People step from a lifting cabin onto a platform behind a machine column, and its open side, 1,810 mm long, needs two level rails to keep them from falling. From the platform's front end, three posts 40 mm square stand at 120, 830 and 1,750 mm, with their outer faces flush with the platform's edge; the rails' centres belong 612 and 922 mm above the deck. Each rail should bear a person's weight thrown against it, taken as 1 kN at the worst place, be comfortable to grip, and suit a yearly need of 24.

The longest span decides the section: 1,750 - 830 = 920 mm between two posts. With 1 kN in its middle, and without counting on the neighbouring span, the rail is bent with 1 kN x 0.92 m / 4 = 230 N m.

Square hollow section 30 x 30 x 2 mm has a section modulus of about 1.82 cm3, so it sees 127 N/mm2, little more than half of what S235 bears, and gives by under 3 mm. A hand closes round 30 mm easily, and the section's corners are rounded.

The rail is one straight length of 1,810 mm, the platform's whole side. It runs across the posts' outer faces, so it needs no cutting between them and its flat side lies on each post for the weld. Both rails are the same piece. Sawing is the only work before they are welded on and painted with the platform.

The upper rail sits too low, though. With its centre at 922 mm its top lies 937 mm above the deck, 163 mm short of the 1,100 mm that ISO 14122-3 asks for at least, so a person can topple over it. No change to the rail itself cures that. The posts' designer is therefore asked to make them 165 mm longer, and the platform's designer to raise the upper rail by as much, to a centre at 1,087 mm and a top at 1,102 mm, together with the upper end rail that meets it at the last post. The rails mustn't be welded on before both have done so. That leaves 445 mm open between the two rails, within the 500 mm allowed, and the rail fits there unchanged.

The posts' designer is also asked for S355 instead of S235, in the same section of 40 x 40 x 3 mm. If one post alone takes the 1 kN at 1,087 mm, its foot is bent with 1,087 N m. With a section modulus of about 4.66 cm3 it sees 233 N/mm2, which is all that S235 bears but only two thirds of what S355 does. The model below holds only the rail itself, which is the same at either height.

CAD program (build123d, mm):

```python
"""Hand rail, drawn upright: z runs along it from the platform's front end."""

import math
from build123d import *

X, Y, Z = Vector(1, 0, 0), Vector(0, 1, 0), Vector(0, 0, 1)
ADD = Mode.ADD
CUT = Mode.SUBTRACT
HERE = Location()


def about(middle, size):
    return middle - size / 2, middle + size / 2


PLATFORM_Y = (1750, 3560)
RAIL_TUBE = (30, 30, 2)


def outline(corners):
    """A face from corners (u, v) or (u, v, radius)."""
    points, edges, ends = [Vector(c[0], c[1]) for c in corners], [], []
    for k, (point, corner) in enumerate(zip(points, corners)):
        radius = corner[2] if len(corner) > 2 else 0
        back, on = (points[k - 1] - point).normalized(), (points[(k + 1) % len(points)] - point).normalized()
        half = math.radians(back.get_angle(on)) / 2
        reach = radius / math.tan(half)
        ends.append((point + back * reach, point + on * reach))
        if radius:
            edges.append(Edge.make_three_point_arc(ends[-1][0], point + (back + on).normalized() * (radius / math.sin(half) - radius), ends[-1][1]))
    edges += [Edge.make_line(ends[k - 1][1], ends[k][0]) for k in range(len(ends)) if (ends[k - 1][1] - ends[k][0]).length > 1e-6]
    return Face(Wire(edges))


def prisms(axis, sections, span, mode=ADD):
    """Outlines drawn out along an axis; their corners are (y, z), (x, z) or (x, y)."""
    plane, way = {"x": (Plane.YZ, X), "y": (Plane.XZ, Y), "z": (Plane.XY, Z)}[axis]
    extrude([Pos(way * min(span)) * (plane * outline(corners)) for corners in sections], abs(span[1] - span[0]), dir=way, mode=mode)


def prism(axis, corners, span, mode=ADD):
    prisms(axis, [corners], span, mode)


def rounded(u, v, radius):
    """Corners of a rectangle between the limits u and v."""
    return [(u[0], v[0], radius), (u[1], v[0], radius), (u[1], v[1], radius), (u[0], v[1], radius)]


def box_tube(width, height, wall, length):
    """Rectangular hollow section along z, from z = 0."""
    prism("z", rounded(about(0, width), about(0, height), 2 * wall), (0, length))
    prism("z", rounded(about(0, width - 2 * wall), about(0, height - 2 * wall), wall), (0, length), CUT)


section = RAIL_TUBE
length = PLATFORM_Y[1] - PLATFORM_Y[0]
place = HERE
tapped = ()
cleared = ()
sunk = ()

with BuildPart() as tube:
    box_tube(*section, length)
    for bolts in tapped:
        bolts.at(place.inverse()).tap()
    for bolts in cleared:
        bolts.at(place.inverse()).clear()
    for bolts in sunk:
        bolts.at(place.inverse()).clear(max(section))

result = tube.part
```
